- Hollow shaft of a robot joint's motor; drives a strain wave gear. 1,200 a year.
- Datum: the front bearing's front face is z = 0, the gear lies toward −z.
- Wave generator: bore 15 with a flat 7 from the axis, z = −12 to −4.8.
- Rubbing seal lip: 17 mm, z = −4 to −1.
- Bearings: 17 × 26 × 5 at z = 0, and 20 × 32 × 7 at z = 29.5.
- Rotor: bore 40, z = 11 to 25, bonded.
- Brake spring and discs (bore 20, the discs with a flat at 9.48) from z = 36.5, held at z = 44.8; then an encoder ring of bore 20 from z = 46.
- A 9.96 mm cable tube runs through. Its 10 × 14 × 3 seal and 10 × 15 × 4 bearing sit in the shaft's rear end, from z = 36.5 and z = 40. Behind them the tube carries an encoder ring of its own: its 13.6 mm hub stands in the shaft's bore, and its 25 mm disc starts at z = 49.3, so the shaft ends at z = 49.
- 1.35 N·m peak, 3,500 rpm, grease at the gear end.

One turned part carries everything, so gear, rotor and encoder share an axis. Stainless 420 can be hardened where the seal lip rubs and ground on the seats.

An 11 mm bore clears the cable tube by 0.5 mm a side. The torque is small: at the wave generator's flat, taken as a tube of 14 mm outside, shear is only about 4 MPa, so the thin walls do no harm.

Diameters step so that each part slides freely to its seat. The seal track is 16.94 mm, just under the front bearing's 17.01 mm seat; the brake seat is 19.98 mm behind the rear bearing's 20.01. A collar of 43 mm stops the rotor.

The wave generator is pressed on, backed up by a flat 7 mm from the axis and a circlip. A second flat, 9.4 mm from the axis, drives the brake discs, with a groove for their circlip. The rear bore opens to 14 and then 15 mm for the cable tube's seal and bearing.

CAD program (FreeCAD, mm):

```python
"""Large motor shaft. Here the front bearing's front face lies at z = -2: heights are the brief's less 2."""

import math
import FreeCAD as App
import Part
from FreeCAD import Vector

SLIP = 0.02  # a side, off the spigots
GRIP = 0.005  # a side, on the pressed rings of ball bearings
PRESS = 0.01  # a side, under the wave generator and on the dowels
LEAD = 0.4  # lead-in chamfer
EDGE = 0.3  # broken edge
RING_SPIGOT = 2.5
HUB_FLANGE = (3, 2.5)  # wide, thick: the circular spline's screws pass outside it
CUP_PILOT = 1.5
WEB_RELIEF = 0.5
SEAL_W = 3
TUBE_SEAL = (10, 14, SEAL_W)
FRONT_BEARING = (17, 26, 5)  # 6803
REAR_BEARING = (20, 32, 7)  # 6804
TUBE_BEARING = (10, 15, 4)  # 6700


class Module:
    """The sizes of one module, with the heights that follow from stacking its parts."""

    def __init__(self, end, cross_w, spline_w, cup_depth, stack, stack_z, rotor_bore):
        self.rotor_bore = rotor_bore
        self.cross_z = end + RING_SPIGOT
        self.cross_top = self.cross_z + cross_w
        self.hub_top = self.cross_top + HUB_FLANGE[1]
        self.cup_z = self.hub_top - CUP_PILOT
        self.spline_z = self.cup_z + cup_depth
        self.web = self.spline_z + spline_w
        self.seal_z = self.web + WEB_RELIEF
        self.front_z = self.seal_z + SEAL_W + 1
        self.front_top = self.front_z + FRONT_BEARING[2]
        self.cam_top = self.web - 0.3
        self.track_top = self.front_z - 0.5
        self.rotor_z = stack_z - 2
        self.rotor_top = stack_z + stack + 2


LARGE = Module(
    end=-52,
    cross_w=13,  # crossed roller bearing
    spline_w=7.5,
    cup_depth=21.5,
    stack=10, stack_z=11, rotor_bore=40,
)
REAR_Z = 27.5
SHAFT_BORE = 11
SHAFT_TOP = 47
SEAL_TRACK = 16.94  # hardened; the front bearing passes over it freely
BRAKE_SEAT = 19.98
BRAKE_FLAT = (9.4, 180)  # from the axis, angle: drives the clutch's washers
CAM_SEAT = 15
CAM_FLAT = 7
CAM_CLIP = (14.3, 1, 2.2, 3.6, 1.7, 3.4, 3.3)  # DIN 471 15: groove, thickness, width, lug, hole, lug width, gap
BRAKE_CLIP = (19, 1.2, 2.6, 4, 2, 4, 3.6)  # DIN 471 20
TUBE_BEARING_Z = 38
TUBE_SEAL_Z = TUBE_BEARING_Z - SEAL_W - 0.5
SHIM = (20, 24, 1)  # on the rear bearing's inner ring; picked in steps of 0.1, each 4 % of the slipping torque
SHIM_Z = REAR_Z + REAR_BEARING[2]
CLUTCH_FITTED = 3.6  # crest-to-crest wave spring of 31 N/mm, pressed 2.6
CLUTCH_Z = SHIM_Z + SHIM[2]
WASHER_T = 0.6  # steel washers that carry the linings
LINING = (20.5, 28, 0.5)  # dry friction rings on both faces of the star
STAR = (15, 27, 1.5, 3, 6)  # root radius, tip radius, thickness, teeth, tooth width
STAR_Z = CLUTCH_Z + CLUTCH_FITTED + WASHER_T + LINING[2]
BRAKE_FLAT_Z = CLUTCH_Z + CLUTCH_FITTED - 0.5
CLIP_Z = STAR_Z + STAR[2] + LINING[2] + WASHER_T
ORIGIN = Vector(0, 0, 0)
AXIS = Vector(0, 0, 1)


def chamfered(corners):
    """An outline of (r, z) points; a corner written (r, z, c) is chamfered by c."""
    points = []
    for k, (r, z, *c) in enumerate(corners):
        if not c:
            points.append((r, z))
            continue
        for other in (corners[k - 1], corners[(k + 1) % len(corners)]):
            share = c[0] / math.dist((r, z), other[:2])
            points.append((r + (other[0] - r) * share, z + (other[1] - z) * share))
    return points


def turned(corners):
    points = [Vector(r, 0, z) for r, z in chamfered(corners)]
    section = Part.Face(Part.makePolygon(points + points[:1]))
    return section.revolve(ORIGIN, AXIS, 360)


def cam_clip_z(j):
    return j.spline_z - CAM_CLIP[1]


def motor_shaft_section(j):
    tip, cam, rotor, collar = j.spline_z - 3, CAM_SEAT / 2 + PRESS, j.rotor_bore / 2 - SLIP, j.rotor_bore / 2 + 1.5
    track, front, rear, seat = SEAL_TRACK / 2, FRONT_BEARING[0] / 2, REAR_BEARING[0] / 2, TUBE_BEARING[1] / 2
    rear_top = REAR_Z + REAR_BEARING[2]
    return [(SHAFT_BORE / 2, tip, EDGE), (cam, tip, LEAD), (cam, j.cam_top), (track, j.cam_top, LEAD), (track, j.track_top),
            (front + GRIP, j.track_top), (front + GRIP, j.front_top), (front + 1.2, j.front_top), (front + 1.2, j.rotor_z),
            (rotor, j.rotor_z, LEAD), (rotor, j.rotor_top), (collar, j.rotor_top), (collar, REAR_Z - 0.5), (rear + 1.5, REAR_Z - 0.5),
            (rear + 1.5, REAR_Z), (rear + GRIP, REAR_Z), (rear + GRIP, rear_top), (BRAKE_SEAT / 2, rear_top), (BRAKE_SEAT / 2, SHAFT_TOP, LEAD),
            (seat - GRIP, SHAFT_TOP, EDGE), (seat - GRIP, TUBE_BEARING_Z), (TUBE_SEAL[1] / 2, TUBE_BEARING_Z, 0.1),
            (TUBE_SEAL[1] / 2, TUBE_SEAL_Z), (SHAFT_BORE / 2, TUBE_SEAL_Z)]


def shaft_grooves(j):
    """Diameter, lower flank and width of the two DIN 471 grooves."""
    return [(CAM_CLIP[0], cam_clip_z(j), CAM_CLIP[1] + 0.1), (BRAKE_CLIP[0], CLIP_Z - 0.1, BRAKE_CLIP[1] + 0.1)]


j = LARGE

shaft = turned(motor_shaft_section(j))
for d, z, width in shaft_grooves(j):
    shaft = shaft.cut(turned([(d / 2, z), (d / 2 + 1, z), (d / 2 + 1, z + width), (d / 2, z + width)]))

# backs up the wave generator's press fit
cam_flat = Part.makeBox(2, CAM_SEAT, 15, Vector(CAM_FLAT, -CAM_SEAT / 2, j.cam_top - 15))
shaft = shaft.cut(cam_flat)

brake_flat = Part.makeBox(2, BRAKE_SEAT, SHAFT_TOP - BRAKE_FLAT_Z, Vector(BRAKE_FLAT[0], -BRAKE_SEAT / 2, BRAKE_FLAT_Z))
brake_flat.rotate(ORIGIN, AXIS, BRAKE_FLAT[1])
shaft = shaft.cut(brake_flat)

result = shaft.removeSplitter()
Part.show(result)
```
